Pumps on a spraying drone come off for cleaning, and their pipe joints must open by hand. Each joint is a smooth spigot pushed into a threaded neck; this nut seals it.

Measured from the neck's mouth, with the spigot leaving upward:
- Neck 38 mm across, with a raised thread of 3 mm pitch and 1.3 mm height. It runs for two turns, from 10 to 4 mm below the mouth.
- Spigot 32 mm across, with an O-ring of 31 × 3 mm round it, lying on the mouth.
- A shoulder on the spigot starts 11 mm above the mouth. The loosened nut must be able to move back toward it.
- Pressure: 0.05 bar from a full tank.
- Wet gloves, pesticides and fertilisers.
- There are three such joints on a drone and 50,000 drones a year, so 150,000 nuts.

With almost no pressure to hold, the seal and the grip decide the shape. Inside the nut a cone presses the O-ring down and inward at once, into the corner between mouth and spigot. One ring then seals both surfaces, and the spigot needs no groove.

The nut is moulded in PP, which the chemicals don't attack. Its 32.4 mm eye slides on the spigot. Only 5.6 mm of it stands above the mouth, which leaves over 5 mm to draw it back before the shoulder. That alone doesn't free it: its thread reaches down to the rim, and lets go of the neck's only after a rise of about 7.5 mm, or two and a half turns. Over the last 2 mm the nut pushes the spigot out ahead of it, so the pipe must be free to move by then. The skirt reaches 12 mm down and covers the whole thread. Fourteen thick ribs bring it to about 52 mm across, for a gloved hand.

The bore is moulded plain and the thread chased afterwards, so the mould needs no unscrewing core. The thread has 0.15 mm of play on the radius, so grit and dried spray don't jam it.

CAD program (CadQuery, mm):

```python
"""Union nut."""

from math import radians, tan
import cadquery as cq

UNION_D = 38
SPIGOT_D = 32
PITCH, HIGH, PLAY, START, TURNS = 3, 1.3, 0.15, 10, 2  # moulded thread: pitch, height, play, start under the mouth, turns
ROOT, RIM, RUN_OUT_Z = 1, -12, (-4, 0)  # in its cap: root width, rim, both ends of the run-out
RIDGE_FLANK, RIDGE_START, RUN_OUT = 20, 45, 0.8


def helix(section, pitch, turns, z):
    """A section (r, z) about height z, wound upward."""
    path = cq.Wire.makeHelix(pitch, turns * pitch, section[0][0], center=cq.Vector(0, 0, z))
    return (
        cq.Workplane("XZ")
        .polyline([(r, z + dz) for r, dz in section])
        .close()
        .sweep(path, isFrenet=True)
        .rotate((0, 0, 0), (0, 0, 1), RIDGE_START)
    )


def groove(body):
    r, flank = UNION_D / 2 + HIGH + PLAY, tan(radians(RIDGE_FLANK))
    wide, lift = ROOT / 2 + (HIGH + 0.8) * flank, ROOT / 2 - PITCH / 8 + PLAY * flank - 0.1
    section = [(r - HIGH - 0.8, -wide), (r, -ROOT / 2), (r, ROOT / 2), (r - HIGH - 0.8, wide)]
    for k in range(-1, TURNS + 1):
        body = body.cut(helix(section, PITCH, 1, k * PITCH - START + lift))
    z0, z1 = RUN_OUT_Z
    return body.cut(cq.Workplane("XY", origin=(0, 0, z0)).circle(r + RUN_OUT / 2).extrude(z1 - z0))


eye = SPIGOT_D + 0.4
r = UNION_D / 2 + PLAY

nut = (
    cq.Workplane("XZ")
    .polyline([(0, RIM), (r + 4.2, RIM), (r + 3.6, 5.6), (0, 5.6)])
    .close()
    .revolve(360, (0, 0), (0, 1))
    .edges(">Z")
    .fillet(1.5)
)

grip_ribs = (
    cq.Workplane("XY", origin=(0, 0, RIM))
    .polarArray(r + 4.8, 180 / 14, 360, 14)
    .rect(4.5, 3.5)
    .extrude(4 - RIM, taper=1)
)
nut = nut.union(grip_ribs)

# The cone crushes the O-ring into the corner between mouth and spigot
bore = (
    cq.Workplane("XZ")
    .polyline([(0, RIM - 1), (r + 0.12, RIM - 1), (r - 0.05, 0.8), (eye / 2, 3.75), (0, 3.75)])
    .close()
    .revolve(360, (0, 0), (0, 1))
)
nut = groove(nut.cut(bore))
nut = nut.cut(cq.Workplane("XY").circle(eye / 2).extrude(7))

result = nut
```
